- Top fitting of a drop-out fuse holder: it seats the fuse link, takes the screw cap and gives the hook stick its hold.
- Datum: the axis of the fuse tube at its top end. The tube is glass-epoxy, 25 mm outside, with a 12.5 mm bore.
- Link: a 19 mm button that rests 16 mm above the datum, over a sheath up to 11.5 mm thick.
- Cap: 26 mm outside, internal thread M22 × 1.5, clamping the button.
- When shut, the holder stands between two guide rods 37 mm apart, whose ends reach 25 mm in front of the axis. A steel stop faces it 23 mm behind the axis, from 2 to 16 mm below the datum. The holder must meet this stop 1 mm past its shut position.
- Hook stick: a 14 mm prong, entering crosswise, pulls with up to 150 N outward or down.
- Outdoors, -40 to +40 °C, salt; 20,000 a year.

A pull ring, a stop and a threaded neck on one barrel would waste most of a bar, so the ferrule is investment cast in aluminium bronze. Only the fits are machined.

- **Tube joint:** the 25.2 mm bore takes 27 mm of tube with 0.1 mm all round for epoxy. Two 3 mm pins back up the glue, in pads that thicken the wall from 2.9 to 5.4 mm.
- **Neck:** M22 × 1.5 outside, with a 12.5 mm hole that passes the sheath and leaves a rim for the button.
- **Ring:** 28 mm inside, twice the prong's size, so it is easy to catch from the ground. Its centre is 46.5 mm in front, which keeps the prong about 7 mm clear of the guide rods.
- **Web:** a downward pull gives 150 × 31 = 4.7 N m at the barrel. The 6 mm stem alone would see about 220 MPa, too much for cast bronze, so a 4 mm web deepens it.
- **Bumper:** its face is 22 mm behind the axis, 1 mm from the stop.
- **Barrel:** 31 mm across, 3 mm clear of each rod.

CAD program (build123d, mm):

```python
"""Upper ferrule. With stock: the casting, before it is turned and drilled.

The origin is on the tube's axis at the barrel's lower end, 27 mm below the tube's top end; z points to the cap, -x to the front.
"""

from build123d import *

TUBE_X, BOLT_X = -157, -61
SUPPORT_T = 4
SUPPORT_X = -71
TUBE_D, TUBE_FOOT, TUBE_L = 25, -173, 273
BORE_D = 12.5
FERRULE_D, FERRULE_BORE = 31, 25.2
UPPER_Z = 73
UPPER_L = 31
UPPER_PINS = (8, 22)
PAD_W = 8
PAD_H = 2.5
BUMPER_Z, BUMPER_H, OVERTRAVEL = 15, 7, 1  # meets the steel stop, OVERTRAVEL past the shut position
NECK_D = 22
NECK_L = 12
NECK_RELIEF = 19.6
RELIEF_W = 3
RING_X, RING_Z, RING_D, RING_T, RING_W, RING_R = -46.5, 3, 36, 4, 7, 1.4
WEB_T, STEM_D, STEM_Z = 4, 6, 4
WEB = ((-14, STEM_Z), (-30.5, STEM_Z), (-32, 10), (-23, 14), (-14, 28))
EDGE = 1
DRIVE_PIN_D = 3
UP = (Align.CENTER, Align.CENTER, Align.MIN)
SOCKET_X = TUBE_X - BOLT_X
UPPER_DEPTH = TUBE_FOOT + TUBE_L - UPPER_Z
PAD_X, BUMPER_X = FERRULE_D / 2 + PAD_H, SUPPORT_X - SUPPORT_T / 2 - OVERTRAVEL - SOCKET_X


def ring(outside, bore, length):
    with BuildPart() as tube:
        with BuildSketch():
            Circle(outside / 2)
            Circle(bore / 2, mode=Mode.SUBTRACT)
        extrude(amount=length)
    return tube.part


stock = 0

with BuildPart() as ferrule:
    Cylinder(FERRULE_D / 2, UPPER_L, align=UP)
    fillet(ferrule.edges().filter_by(GeomType.CIRCLE), EDGE)
    with BuildSketch(Plane.YZ), Locations((0, BUMPER_Z)):
        SlotCenterToCenter(UPPER_PINS[1] - UPPER_PINS[0], PAD_W, rotation=90)
    extrude(amount=PAD_X)
    with BuildSketch(Plane.YZ), Locations((0, BUMPER_Z)):
        RectangleRounded(PAD_W, BUMPER_H, EDGE)
    extrude(amount=BUMPER_X)
    Cylinder(NECK_D / 2 + stock, UPPER_L + NECK_L + stock, align=UP)
    if not stock:
        chamfer(ferrule.edges().sort_by(Axis.Z)[-1], EDGE)
        add(Pos(0, 0, UPPER_L) * ring(FERRULE_D, NECK_RELIEF, RELIEF_W), mode=Mode.SUBTRACT)
        with Locations([Location((0, 0, z), (0, 90, 0)) for z in UPPER_PINS]):
            Cylinder(DRIVE_PIN_D / 2, FERRULE_D, align=UP, mode=Mode.SUBTRACT)
    with BuildSketch(Plane.XZ):
        Polygon(*WEB, align=None)
    extrude(amount=WEB_T / 2, both=True)
    with BuildSketch(Plane.YZ), Locations((0, STEM_Z)):
        Circle(STEM_D / 2)
    extrude(amount=WEB[1][0])
    with BuildPart(Location((RING_X, RING_W / 2, RING_Z), (90, 0, 180))) as pull:  # ring for the hook stick
        add(ring(RING_D, RING_D - 2 * RING_T, RING_W))
        fillet(pull.edges().filter_by(GeomType.CIRCLE), RING_R)
    Cylinder(FERRULE_BORE / 2 - stock, UPPER_DEPTH - stock, align=UP, mode=Mode.SUBTRACT)
    Cone(TUBE_D / 2 + EDGE, TUBE_D / 2 - 2 * EDGE, 3 * EDGE, align=UP, mode=Mode.SUBTRACT)  # lead-in
    Hole(BORE_D / 2)

result = ferrule.part
```
